A moulded arm slides in a sleeve and carries a small telescope. Any sideways play would let the telescope yaw, so a spring in the arm's edge has to push the arm against the opposite guide.

- Pocket in the arm's edge: 16.2 mm long, 0.6 mm deep, 0.8 mm high, open toward the sleeve's roof, 0.2 mm beyond, or toward its floor, on which the arm slides.
- The sleeve's guide face, in glass-filled nylon, lies 0.8 mm from the pocket's floor.
- Push: 3 to 4.5 N at that height, in the middle of the pocket.
- The spring travels 12.5 mm along the guide with the arm, and must not scrape it.
- It is wiped and worn daily, so it must not rust.
- Two go in each product: 60,000 a year.

A coil won't go into 0.8 mm, but a bent leaf will. I use stainless 301 spring strip, 16 × 0.8 × 0.35 mm, blanked, bent and tumbled to take off the burrs.

It is a shallow V. The two ends rest on the pocket's floor and the crown bears on the guide. The crown is rounded to more than R6, so it slides without digging in.

The shape drawn is the fitted one, 0.8 mm high. The free leaf is bent 8° further, 4° on each half, which lifts the crown by 8 × tan 4° = 0.56 mm. As a beam on two ends its rate is 48EI/L³ = 6.5 N/mm, so it pushes with 3.6 N. The stress at the crown is (3.6 × 16/4)/(0.8 × 0.35²/6) = 880 MPa. That is high, and the reason for hard-rolled spring strip.

One fit takes a change to the arm. In the pocket that opens toward the sleeve's floor, a leaf 0.8 mm wide has no play in a height of 0.8 mm: one a few hundredths over would bind, or lift the arm off the floor. So I ask the arm's designer to make that pocket 0.9 mm high, cut 0.1 mm further into the arm, which gives the leaf 0.1 mm of play. A leaf 0.7 mm wide would clear the 0.8 mm pocket, but would push with only 3.6 × 0.7/0.8 = 3.15 N, too near the lower limit of 3 N for strip and bends that vary. Toward the roof the 0.2 mm beyond the pocket is play enough.

The model, in OpenSCAD:

```openscad
// Leaf spring.

$fn = 96;

HOUSING_W = 13.2;
HOUSING_WALL = 1;
SLIDE_PLAY = 0.1;
LAND_H = 0.1;
LEAF_L = 16;
LEAF_W = 0.8;
LEAF_T = 0.35;
LEAF_R = 6;
LEAF_POCKET = 0.6;
SLEEVE_W = HOUSING_W - 2 * HOUSING_WALL;
GUIDE_Y = SLEEVE_W / 2 - LAND_H;
ARM_HALF = GUIDE_Y - 2 * SLIDE_PLAY;
LEAF_Y = ARM_HALF - LEAF_POCKET;
LEAF_H = GUIDE_Y - LEAF_Y;
LEAF_SLOPE = atan((LEAF_H - LEAF_T + 0.01) / (LEAF_L / 2));
CROWN_STEPS = 8;

// Arc of radius r, from left to right, that rounds the crown whose sharp corner is at height y.
function crown(y, r) = [
    for (i = [0 : CROWN_STEPS])
        let (a = LEAF_SLOPE * (2 * i / CROWN_STEPS - 1))
        [r * sin(a), y - r / cos(LEAF_SLOPE) + r * cos(a)]
];

function reversed(points) = [for (i = [len(points) - 1 : -1 : 0]) points[i]];

// A shallow V whose ends lie in an arm's pocket, and whose crown bears on a land of the sleeve.
module leaf_spring() {
    rise = LEAF_L / 2 * tan(LEAF_SLOPE);
    linear_extrude(height = LEAF_W, center = true)
        polygon(concat(
            [[-LEAF_L / 2, 0]],
            crown(rise, LEAF_R),
            [[LEAF_L / 2, 0], [LEAF_L / 2, LEAF_T]],
            reversed(crown(rise + LEAF_T, LEAF_R + LEAF_T)),
            [[-LEAF_L / 2, LEAF_T]]
        ));
}

leaf_spring();
```
